A toy gearbox steps down 3:1 several times, and we want one double gear for all three middle positions. It turns freely on a fixed 1 mm steel pin, and each gear has 2.65 mm of pin length.

Measure from its inner end. The driver is a 10-tooth pinion of module 0.3, 20°, with a profile shift of +0.35. It runs 6.0 mm away and covers the first 1.25 mm. The driven wheel lies between 1.45 and 2.65 mm. It has 30 teeth at 6.0 mm, or 28 teeth at 5.7 mm in the last position, with a shift of −0.35.

The fastest gear turns at about 3,400 rpm. The slowest one passes on up to 1.4 N at its teeth when the wheel is stalled, and about 4.8 N when a child presses on the toy and pushes it along. Two gears share one pin and may rub end to end. Grease is applied once, at assembly. Six a toy makes 1.8 million a year.

At 1.8 million a year and module 0.3, moulded acetal is the natural choice: it slides well on steel and, once greased, on itself.

The wheel has 30 teeth, 0.9 mm wide, for the 3:1 step. The small gear has 10 teeth and runs on to the full length of 2.6 mm, so it reaches the driven wheel in every position. It has the +0.35 shift of the driver, which thickens the roots of such a small gear. In the last position, 1.4 N at the tip of one tooth gives about 25 MPa at its root, well within acetal's strength. The 4.8 N of a child's push comes near the limit and is to be tested.

The bore is 1.1 mm, for free running on the pin, with a lead-in at its mouth. A plain hub, 2.4 mm across and 0.15 mm high, carries the end thrust, so the wheel's toothed face doesn't rub. The mould's gate sits in a well 0.3 mm deep in the wheel's flat face, where its stub can't touch the next part.

The model, in FreeCAD:

```python
"""Cluster gear. It bears on a plain hub, which is smaller than the pinion's roots."""

import math
import FreeCAD as App
import Part
from FreeCAD import Vector

LEAD_IN = 0.3
MODULE, SHIFT, BACKLASH = 0.3, 0.35, 0.05
PINION_TEETH = 10
WHEEL_TEETH = 30
GEAR_FACE = 0.9
CLUSTER_L = 2.6
HUB_D = 2.4
HUB_L = 0.15
GATE_R, GATE_WELL_D, GATE_WELL = 2.7, 1.7, 0.3  # the gate's pip stays sunk in a well, off the faces that bear
RUN_PLAY = 0.1
PIN_D = 1


def rise(length, angle):
    return length * math.tan(math.radians(angle))


def rod(start, way, length, d, draft=0):
    """A round of diameter d at its start, which grows by the draft along its way."""
    if draft:
        return Part.makeCone(d / 2, d / 2 + rise(length, draft), length, start, way)
    return Part.makeCylinder(d / 2, length, start, way)


def bore(mouth, way, depth, d):
    """A hole with a lead-in at its mouth."""
    return rod(mouth, way, depth, d).fuse(rod(mouth, way, LEAD_IN, d + 2 * LEAD_IN, -45))


def gear_outline(teeth, shift):
    """Involute teeth of 20 degrees, the first one on +x."""
    pressure, pitch = math.radians(20), MODULE * teeth / 2
    base, root, tip = pitch * math.cos(pressure), pitch - MODULE * (1.25 - shift), pitch + MODULE * (0.95 + shift)
    involute = lambda a: math.tan(a) - a
    half = lambda r: (MODULE * (math.pi / 2 + 2 * shift * math.tan(pressure)) - BACKLASH) / (2 * pitch) + involute(pressure) - involute(math.acos(min(base / r, 1)))
    at = lambda r, a: Vector(r * math.cos(a), r * math.sin(a), HUB_L)
    start, step = max(base, root), 2 * math.pi / teeth
    radii = (start, start + 0.4 * (tip - start), tip)
    edges = []
    for a in (k * step for k in range(teeth)):
        for way in (-1, 1):
            edges.append(Part.Arc(*[at(r, a + way * half(r)) for r in radii]).toShape())
            if start > root:
                edges.append(Part.LineSegment(at(root, a + way * half(root)), at(start, a + way * half(start))).toShape())
        edges.append(Part.LineSegment(at(tip, a - half(tip)), at(tip, a + half(tip))).toShape())
        edges.append(Part.LineSegment(at(root, a + half(root)), at(root, a + step - half(root))).toShape())
    return Part.Face(Part.Wire(Part.sortEdges(edges)[0]))


up = Vector(0, 0, 1)
hub = Part.makeCylinder(HUB_D / 2, HUB_L)
wheel = gear_outline(WHEEL_TEETH, -SHIFT).extrude(up * GEAR_FACE)
pinion = gear_outline(PINION_TEETH, SHIFT).extrude(up * (CLUSTER_L - HUB_L))
gear = wheel.fuse(pinion).fuse(hub).removeSplitter()
gear = gear.cut(bore(Vector(0, 0, 0), up, CLUSTER_L, PIN_D + RUN_PLAY))
gear = gear.cut(rod(Vector(GATE_R, 0, HUB_L), up, GATE_WELL, GATE_WELL_D, -10))

result = gear.removeSplitter()
Part.show(result)
```
